- The fixed plate of a holding brake: springs press a friction disc against it with 198 N, and it takes 1 N m, half the brake's torque.
- Datum: the disc's front face on the shaft axis, y up.
- Disc: 37 mm outside. A hub with corners on a 26 mm circle turns inside it and reaches through the plate.
- Supports: three 5 mm spacers on a 43 mm circle at 70°, 190° and 310°, each with an M2.5 screw whose head is 1.5 mm high.
- To pass at assembly: three screw heads of 5.5 mm on the same circle at 0°, 120° and 240°; a plug 12 × 5.2 mm at x = 0, from y = -18.8 down, its two corners nearest the shaft cut off by 1.5 mm.
- Room: 51.8 mm bore; a circuit board 4.3 mm in front of the datum.
- 10,000 a year.

Flat, hard-wearing and full of notches: a steel stamping, ground flat afterwards because the disc must bear evenly. S235 is enough. Phosphate slows rust, but it must be left dry: the oil that usually goes on it would let the brake slip.

At 1.9 mm thick, with 1.5 mm screw heads in front, it leaves about 0.9 mm to the circuit board. The outside is 49.8 mm. The 28 mm bore clears the turning hub by 1 mm a side and leaves the disc supported from there to its rim.

Three 2.7 mm holes take the spacer screws. Three notches, 6.6 mm wide, let the 5.5 mm heads through; they reach in to a radius of 18.4 mm and so take only 0.1 mm from the disc's rim.

The plug's notch stops at y = -18.7, just outside the disc. On one side it runs into the neighbouring screw notch, since a thin tongue left between the two would bend in stamping.

CAD program (CadQuery, mm):

```python
"""End plate. Its front face is z = 0, 1.9 mm in front of the datum; z points to the disc."""

import math
import cadquery as cq

FRAME = 60
BRAKE_PCD = 43
END_PLATE_T = 1.9
PLATE_D = 49.8
END_PLATE_BORE = 28
SPACER_BORE = 2.7
SPACER_ANGLE = 70
PLATE_NOTCH = (13, -18.7)


def polar(r, angle):
    return r * math.cos(math.radians(angle)), r * math.sin(math.radians(angle))


def circle_of(pcd, count, first=0):
    return [polar(pcd / 2, first + 360 * k / count) for k in range(count)]


BRAKE_BOLTS = circle_of(BRAKE_PCD, 3)
SPACER_SPOTS = circle_of(BRAKE_PCD, 3, SPACER_ANGLE)


def notch(width, floor, corner):
    """A notch from the rim on +x down to x = floor."""
    return (
        cq.Workplane("XY", origin=(floor, -width / 2, 0))
        .box(FRAME / 2 - 3 - floor, width, END_PLATE_T, centered=False)
        .edges("|Z and <X")
        .fillet(corner)
    )


def plate_notches():
    """Ways for the mounting screws' heads, and one for the plug that runs into the nearest of them."""
    head = notch(6.6, BRAKE_PCD / 2 - 3.1, 3)
    heads = [head.rotate((0, 0, 0), (0, 0, 1), 120 * k) for k in range(3)]
    left, right, floor, rim = BRAKE_BOLTS[2][0], PLATE_NOTCH[0] / 2, PLATE_NOTCH[1], 3 - FRAME / 2
    plug = (
        cq.Workplane("XY", origin=(left, rim, 0))
        .box(right - left, floor - rim, END_PLATE_T, centered=False)
        .edges("|Z and >X and >Y")
        .fillet(1.5)
    )
    return heads + [plug]


plate = (
    cq.Workplane("XY")
    .circle(PLATE_D / 2)
    .circle(END_PLATE_BORE / 2)
    .pushPoints(SPACER_SPOTS)
    .circle(SPACER_BORE / 2)
    .extrude(END_PLATE_T)
)
for way in plate_notches():
    plate = plate.cut(way)

result = plate
```
